We need an end stop for a gantry that runs on floor rails. It sits in the groove on the rail's inner side and holds a rubber buffer.

Measured from the web's face and the top of the rail's foot, the groove is 90 mm deep and 140 mm high. The steel web can be welded to. Its edges are rounded by 20 mm, so it is flat from 20 to 120 mm up. M20 floor anchors come up through the foot 40 mm out from the web, and their nuts and ends stay below 42 mm. At one end of each rail, an anchor's axis lies 20 mm behind the buffer's seat. The buffer is 40 mm across and 30 mm long, with an M8 stud 20 mm long. Its axis must lie 62 mm out from the web and 116 mm up, pointing along the rail, where a lip on the gantry meets it.

The gantry weighs 8.8 t and arrives at 0.1 m/s. Take 9 kN at the buffer if one stop catches it all. Indoor welding shop. 80 a year.

The stop is a bracket loaded 62 mm from its root, with a tapped hole for the buffer. A flat plate across the groove does that with one cut part.

I make it 75 mm high, with its top against the rail's head. At the groove's full 140 mm it would have no play, and at one end of each rail it would stand on a floor anchor, which would reach 10 mm into its thickness, and the anchor's nut 15 mm. The lower edge lies 65 mm up. That is 23 mm above the highest anchor end, so the nut, 18 mm high, can still be put on under the plate. The weld on the web's flat is 55 mm long. The plate is 85 mm wide, so it stays 5 mm inside the groove's mouth.

The thickness is 20 mm, which takes the whole stud. Bending at the web is 9,000 N x 62 mm / (55 x 20² / 6) = 152 MPa, so mild steel S235, which yields at 225 MPa in this thickness, is enough.

The outline is laser-cut. The M8 hole is drilled and tapped in a jig, since its place decides whether the lip meets the buffer squarely. It leaves the 40 mm buffer 4 mm below the rail's head.

CAD program (CadQuery, mm):

```python
"""Rail stop.

The origin is in the plate's face, 42.5 out from the web and 70 above the rail's foot, halfway up the groove; +x points away from the web, and +y up.
BUFFER_X and BUFFER_Z count from the rail's middle and from the floor, 60 more each than from the web's face and the foot's top.
"""

import cadquery as cq

RAIL_FLANGE = 60
RAIL_WEB = (120, 140, 10)  # w, h, wall; built up from stock sections
RAIL_H = 2 * RAIL_FLANGE + RAIL_WEB[1]
STOP = (85, 75, 20)  # end stop in the rail's inner groove; a floor anchor's nut goes on under it
BUFFER_X = 122
BUFFER_Z = 176

stop = (
    cq.Workplane("XY")
    .box(*STOP, centered=(True, True, False))
    .translate((0, (RAIL_WEB[1] - STOP[1]) / 2, 0))  # its top lies against the rail's head
    .pushPoints([(BUFFER_X - (RAIL_WEB[0] + STOP[0]) / 2, BUFFER_Z - RAIL_H / 2)])
    .circle(8 / 2)
    .cutThruAll()
)

result = stop
```
